Clad one face of a square steel stand for a cleanroom robot. The same piece should fit all four faces, so 1,200 are needed a year. Datum: the floor, at the middle of the face.

The frame is 607 mm wide. Its posts have M8 threads at x = ±263.5 mm, at heights of 33, 344, 655 and 966 mm. A top sheet 610 mm square lies over the stand, its underside at 1,015 mm, and should cover the panel's upper edge. Floors are mopped. The panel gets wiped and sometimes kicked, but carries nothing. One person takes it off to reach the cables inside, so keep it under 10 kg.

Since the panel only covers, a flat sheet is enough. Stainless 304 needs no paint that a mop or a shoe could damage. At 1.5 mm thick it lies wholly under the top sheet's 1.5 mm overhang, and it weighs 0.607 × 1.013 × 1.5 × 7.9 = 7.3 kg, so one person can handle it.

It is as wide as the frame, 607 mm, so neighbouring panels meet at the corners without overlapping and one shape serves every face. It starts 2 mm above the floor and ends 0.3 mm under the top sheet, so it can be set in place with the top already on.

Eight 9 mm holes match the posts' threads. The outline and holes are laser-cut from brushed sheet, the corners rounded to 1.5 mm, and the rim broken for the hands that lift it.

The part in FreeCAD (millimetres):

```python
"""Side panel."""

import FreeCAD as App
import Part
from FreeCAD import Vector

PEDESTAL_WIDTH, PEDESTAL_HEIGHT = 610, 1015
CLEAR = {3: 3.4, 4: 4.5, 5: 5.5, 6: 6.6, 8: 9, 10: 11, 16: 17.5}


def grid(xs, ys):
    return [(x, y) for x in xs for y in ys]


def both(size):
    return -size, size


SHEET = 1.5
FRAME = PEDESTAL_WIDTH - 2 * SHEET
POST = 80
POST_AT = (FRAME - POST) / 2
PANEL_ROWS = [33 + 311 * k for k in range(4)]


def pierce(sheet, spots, d):
    return sheet.cut([Part.makeCylinder(d / 2, SHEET + 2, Vector(x, y, -1)) for x, y in spots])


panel = Part.makeBox(FRAME, PEDESTAL_HEIGHT - 0.3 - 2, SHEET, Vector(-FRAME / 2, 2, 0))
corners = [e for e in panel.Edges if abs(e.Length - SHEET) < 1e-6]
panel = panel.makeFillet(1.5, corners)
panel = pierce(panel, grid(both(POST_AT), PANEL_ROWS), CLEAR[8])

result = panel
Part.show(result)
```
